A steel elbow has to be joined to a dredge pump's outlet. This part sits on the elbow's end.

- Pump side: DN150 PN10 face, 285 mm across, bore 150 mm, eight M20 studs on a 240 mm circle. A 3 mm rubber gasket with a 169 mm bore lies between.
- Elbow side: butt-weld elbow, 168.3 mm outside and 154 mm inside, cut square and in line with the outlet. Nuts must go on behind the part, beside the elbow.
- Pressure: 5 bar.
- Sandy water runs through it fast.
- 20 a year.

The outline and the eight 22 mm holes follow the pump's flange. What remains to choose is the bore, the thickness and how the elbow joins.

I bore it to 154 mm, the elbow's own inside. The elbow then stands on the back face and is welded there, and sand meets no step between the two. A flange that slips over the pipe would leave a ring-shaped pocket at the pipe's end.

Pressure inside the gasket pushes with 0.5 × π × 169² / 4 = 11 kN, or 1.4 kN for each stud. At 20 mm thick the ring sees 11,200 × 35 / 2π = 62 N m. Less a bolt hole, its modulus is 2,900 mm³, so the stress is about 22 MPa. The rest is in hand for tightening and for the hose's pull.

It is cut from S235 plate, which welds to the elbow, then drilled and painted.

The part in build123d (millimetres):

```python
"""Outlet flange. DN150 PN10, bored to the pipe's inside; the elbow is welded on its back."""

import math
from build123d import *

CLEAR = {3: 3.4, 4: 4.5, 5: 5.5, 6: 6.6, 8: 9, 10: 11, 12: 13.5, 14: 15.5, 16: 17.5, 20: 22}  # holes for bolts
DN150, FLANGE_T = (285, 240, 150), 20  # EN 1092 PN10: outside, bolt circle, bore
PIPE_D, PIPE_WALL = 170, 8  # the tube that follows the elbow; its inside, 154, is the elbow's too


def polar(radius, angle):
    return radius * math.cos(math.radians(angle)), radius * math.sin(math.radians(angle))


def circle_of(radius, count, start=0):
    return [polar(radius, start + k * 360 / count) for k in range(count)]


def holes(d, points):
    """Holes right through, along z."""
    with Locations(*points):
        Cylinder(d / 2, 4000, mode=Mode.SUBTRACT)


def disc(outside, bore, thickness, *patterns):
    with BuildPart() as body:
        with BuildSketch():
            Circle(outside / 2)
            if bore:
                Circle(bore / 2, mode=Mode.SUBTRACT)
        extrude(amount=thickness)
        for d, points in patterns:
            holes(d, points)
    return body.part


FLANGE_BOLTS = circle_of(DN150[1] / 2, 8, 22.5)

result = disc(DN150[0], PIPE_D - 2 * PIPE_WALL, FLANGE_T, (CLEAR[20], FLANGE_BOLTS))
```
